- Turns a second magnet beside a motor shaft, so that two sensor readings together identify one of 40 shaft turns.
- Driven by a 49-tooth pinion on that shaft: module 0.3, pressure angle 20°, 13.35 mm away.
- Carried by a single flanged ball bearing, 3 × 6 × 2.5 mm. Its rear face is the datum, z = 0, with +z to the rear. The inner ring is 3.9 mm outside; the flange, 7.2 mm across, stands still.
- The pinion's teeth lie between z = 0.2 and 1.7.
- Magnet: 4 mm across, 1 mm thick, rear face at z = 1.8. The sensor begins at z = 2.3 and must see an undisturbed field.
- Up to 2,550 rpm, no load but friction. Indoors.
- 3,000 a year.

The pinion and the distance leave 40 teeth for this wheel. Against 49 they share no factor, so the two magnets stand alike again only after 40 shaft turns.

Wheel and axle are one piece of brass, turned and hobbed. Brass is not magnetic, so it leaves the magnet's field alone, and a separate axle would add runout to a gear just 12.6 mm across. The shaft's own magnet, 13.35 mm away, adds 1 mT to the 80 mT that the sensor has from this one. That turns the reading by 0.7° at most, and the 40 turns stand 9° apart.

The journal is 2.98 mm and as long as the bearing is wide. It is glued in, since a press fit would load such small balls. A 3.9 mm step, 0.2 mm high, rests on the inner ring and keeps the teeth off the standing flange.

The teeth are 1.5 mm wide, as the load is only friction. The magnet is glued into a seat 0.9 mm deep, which leaves 0.5 mm to the sensor. Each tooth is thinned by 0.03 mm so that the gears never bind.

The part in build123d (millimetres):

```python
"""Encoder wheel.

Here z = 0 is the rear face of the teeth, the brief's z = 1.7, and +z runs to the front, toward the journal.
"""

from math import acos, cos, degrees, pi, radians, sin, tan
from build123d import *

RETAIN = 0.02  # play of a bearing ring that is set in retaining compound
BOND = 0.04  # play of a glued seat
EDGE = 0.2
LEAD = 0.3
IDLER_BEARING = (3, 6, 2.5, 3.9)
THINNING0 = 0.03
M0 = 0.3
ANGLE0 = 20
WHEEL = 40
FACE0 = 1.5
GEAR_GAP = 0.2
TARGET_D = 4
TARGET_SEAT = 0.9


def polar(radius, angle):
    return radius * cos(radians(angle)), radius * sin(radians(angle))


def spaced(count):
    return [360 * k / count for k in range(count)]


def tip_d(module, teeth):
    return module * (teeth + 2)


def chamfered(corners):
    """The points (radius, z) of a turned outline, with its chamfers."""
    points = [Vector(corner[0] / 2, corner[1]) for corner in corners]
    outline = []
    for k, (corner, point) in enumerate(zip(corners, points)):
        neighbours = (points[k - 1], points[(k + 1) % len(points)])
        outline += [point + (other - point).normalized() * corner[2] for other in neighbours] if len(corner) > 2 else [point]
    return [(point.X, point.Y) for point in outline]


def half_section(corners):
    with BuildSketch(Plane.XZ) as section:
        Polygon(*chamfered(corners), align=None)
    return section.sketch


def gear_outline(module, teeth, pressure_angle, thinning, tip=None, root=None):
    """Involute teeth, the first one on +x. With a negative thinning it is the hole of a ring gear."""
    pitch_r = module * teeth / 2
    base_r = pitch_r * cos(radians(pressure_angle))
    tip_r = tip / 2 if tip else pitch_r + module
    root_r = root / 2 if root else pitch_r - 1.25 * module
    start_r = max(base_r, root_r)

    def involute(radius):
        roll = acos(min(1, base_r / radius))
        return tan(roll) - roll

    def half(radius):
        return degrees((pi * module / 2 - thinning) / (2 * pitch_r) + involute(pitch_r) - involute(radius))

    radii = [start_r + (tip_r - start_r) * (k / 4) ** 1.5 for k in range(5)]
    step, foot = 360 / teeth, half(start_r)
    with BuildLine() as tooth:
        for side in (-1, 1):
            Spline(*[polar(r, side * half(r)) for r in radii])
            if root_r < base_r:
                Line(polar(root_r, side * foot), polar(base_r, side * foot))
        CenterArc((0, 0), tip_r, -half(tip_r), 2 * half(tip_r))
        CenterArc((0, 0), root_r, foot, step - 2 * foot)
    with BuildSketch() as gear:
        make_face([edge.rotate(Axis.Z, angle) for angle in spaced(teeth) for edge in tooth.edges()])
    return gear.sketch


WHEEL_STOP = FACE0 + GEAR_GAP
WHEEL_L = WHEEL_STOP + IDLER_BEARING[2]
WHEEL_PROFILE = [(TARGET_D + BOND, 0, EDGE), (tip_d(M0, WHEEL), 0), (tip_d(M0, WHEEL), FACE0), (IDLER_BEARING[3], FACE0), (IDLER_BEARING[3], WHEEL_STOP),
                 (IDLER_BEARING[0] - RETAIN, WHEEL_STOP), (IDLER_BEARING[0] - RETAIN, WHEEL_L, LEAD), (0, WHEEL_L), (0, TARGET_SEAT), (TARGET_D + BOND, TARGET_SEAT)]
profile = WHEEL_PROFILE
outline = gear_outline(M0, WHEEL, ANGLE0, THINNING0)
start = 0
length = FACE0

with BuildPart() as gear:
    revolve(half_section(profile), Axis.Z)
    with BuildSketch(Plane.XY.offset(start)):
        Circle(max(corner[0] for corner in profile))
        add(outline, mode=Mode.SUBTRACT)
    extrude(amount=length, mode=Mode.SUBTRACT)

result = gear.part
```
